Two spaces in a bench instrument, cooled to 15 °C in a 20 °C room, need one thermal surround, 800 a year. Heights count from the floor's underside, x from the middle and depth from the front frame's face: there is room from depth 1.5 to 213.5, 436 mm of width and heights 8 to 397, and metal liners 340 mm wide fill heights 30 to 138 and 182 to 375 back to depth 190. Under each liner's floor two pads, 12 mm across and 6 mm high, stand on the surround at x = ±150, depth 20. Through the back pass 40 mm coolers with screws at x = ±27 (heights 86, 328), 44 mm valves at x = ±110 (height 92), 23 mm grommets at x = −60 (heights 50, 300) and 5.5 mm studs at x = ±155 (heights 122, 359); tubes leave both sides at depth 30, heights 80 and 297, a drain falls at x = 0, depth 28, and screw heads stand behind the frame at x = ±90, height 160.

Cut boards would need glued joints round two boxes, and each joint leaks cold air. One body foamed in a closed mould has none.

It measures 430 × 385 × 212 mm. The walls are 38.6 mm at the sides, 20.5 mm behind and 13.6 mm above and below, where the housing leaves least. At 0.035 W/mK the top loses 0.035 × 0.063 / 0.0136 = 0.16 W/K, or 0.8 W at 5 K.

The two recesses taper by 1° to release the core. They clear the liners by 3 mm at the back and 6 mm at the front, where the liners' pads fill the gap below and rest on the foam. Ten windows through the back wall let coolers, valves, leads and studs pass.

Tubes and drain lie in grooves 34.5 mm deep, open to the front, so they are laid in and not threaded through. The grooves' sides lean by 3°, along which core and cavity can shut on each other. Two shallow pockets clear the screw heads.

CAD program (FreeCAD, mm):

```python
"""Insulation."""

import math
import FreeCAD as App
import Part
from FreeCAD import Vector

SHEET = 1.5
SHUT_OFF = 3  # the lean of an opening's edges, along which core and cavity shut on each other
SEAM_Z = 160
BAR_SCREWS_X = 90
SIDE_SLOTS = [(30, 80), (30, 297)]
ZONE_W, ZONE_Y, ZONES_Z, ZONE_BULKHEAD_Y = 340, (4, 190), [(30, 138), (182, 375)], 213.5
FOAM_W, FOAM_Z, FOAM_GAP, FOAM_GROOVE = 430, (10, 395), 3, (10, 36)
PELTIERS_Z = (86, 328)
PELTIER = 40
PELTIER_SCREWS = (27, 15)
LINER_SCREWS_X = 155
LINER_SCREW_DOWN = 16
ZONE_LEADS = [(-60, 50), (-60, 300)]
INJECTOR_SIDE = 44
INJECTORS_AT = [(-110, 92), (110, 92)]


def panel(x0, x1, z0, z1, radius, y):
    """The outline of a rounded rectangle across y."""
    corners = [
        (x1 - radius, z0 + radius, -90),
        (x1 - radius, z1 - radius, 0),
        (x0 + radius, z1 - radius, 90),
        (x0 + radius, z0 + radius, 180),
    ]
    arcs = []
    for x, z, start in corners:
        angles = [math.radians(start + turn) for turn in (0, 45, 90)]
        arcs.append([Vector(x + radius * math.cos(a), y, z + radius * math.sin(a)) for a in angles])
    edges = []
    for i, arc in enumerate(arcs):
        edges.append(Part.Arc(*arc).toShape())
        edges.append(Part.LineSegment(arc[2], arcs[(i + 1) % 4][0]).toShape())
    return Part.Wire(edges)


def drafted(x0, x1, z0, z1, radius, y0, y1, draft):
    """A panel across y, drawn from y0 to y1 with draft."""
    inset = abs(y1 - y0) * math.tan(math.radians(draft))
    start = panel(x0, x1, z0, z1, radius, y0)
    end = panel(x0 + inset, x1 - inset, z0 + inset, z1 - inset, radius - inset, y1)
    return Part.makeLoft([start, end], True, True)


def bar_screws():
    return [(x, SEAM_Z) for x in (-BAR_SCREWS_X, BAR_SCREWS_X)]


def liner_screws(k):
    return [(x, ZONES_Z[k][1] - LINER_SCREW_DOWN) for x in (-LINER_SCREWS_X, LINER_SCREWS_X)]


def zone_room(k):
    """The room in the foam for a liner, drafted from the front."""
    (low, high), back = ZONES_Z[k], ZONE_Y[1] + FOAM_GAP
    grow = FOAM_GAP + back * math.tan(math.radians(1))
    return drafted(-ZONE_W / 2 - grow, ZONE_W / 2 + grow, low - grow, high + grow, 8, 0, back, 1)


def insulation_body():
    return drafted(-FOAM_W / 2, FOAM_W / 2, *FOAM_Z, 8, SHEET, ZONE_BULKHEAD_Y, 1)


def foam_ways():
    """Grooves in the foam's front: two for tubing, out to both sides, and the drains' way down."""
    (wide, deep), half = FOAM_GROOVE, FOAM_W / 2 + 2
    floors = [(-half, half, z - wide / 2, z + wide / 2) for _, z in SIDE_SLOTS] + [(-wide, wide, FOAM_Z[0] - 2, ZONES_Z[1][0])]
    return [drafted(*floor, 1.5, deep, 0, -SHUT_OFF) for floor in floors]


back = ZONE_Y[1]
windows = [(0, z, 2 * PELTIER_SCREWS[0] + 8, PELTIER + 4) for z in PELTIERS_Z] + [(x, z, INJECTOR_SIDE + 4, INJECTOR_SIDE + 4) for x, z in INJECTORS_AT]
windows += [(x, z, 26, 26) for x, z in ZONE_LEADS] + [(x, z, 9, 9) for k in (0, 1) for x, z in liner_screws(k)]

foam = insulation_body()
for k in (0, 1):
    foam = foam.cut(zone_room(k))
for x, z, w, h in windows:
    foam = foam.cut(drafted(x - w / 2, x + w / 2, z - h / 2, z + h / 2, 3, back, ZONE_BULKHEAD_Y + 1, 1))
for x, z in bar_screws():
    foam = foam.cut(drafted(x - 7, x + 7, z - 7, z + 7, 3, 0, 7, 1))
for way in foam_ways():
    foam = foam.cut(way)

result = foam.removeSplitter()
Part.show(result)
```
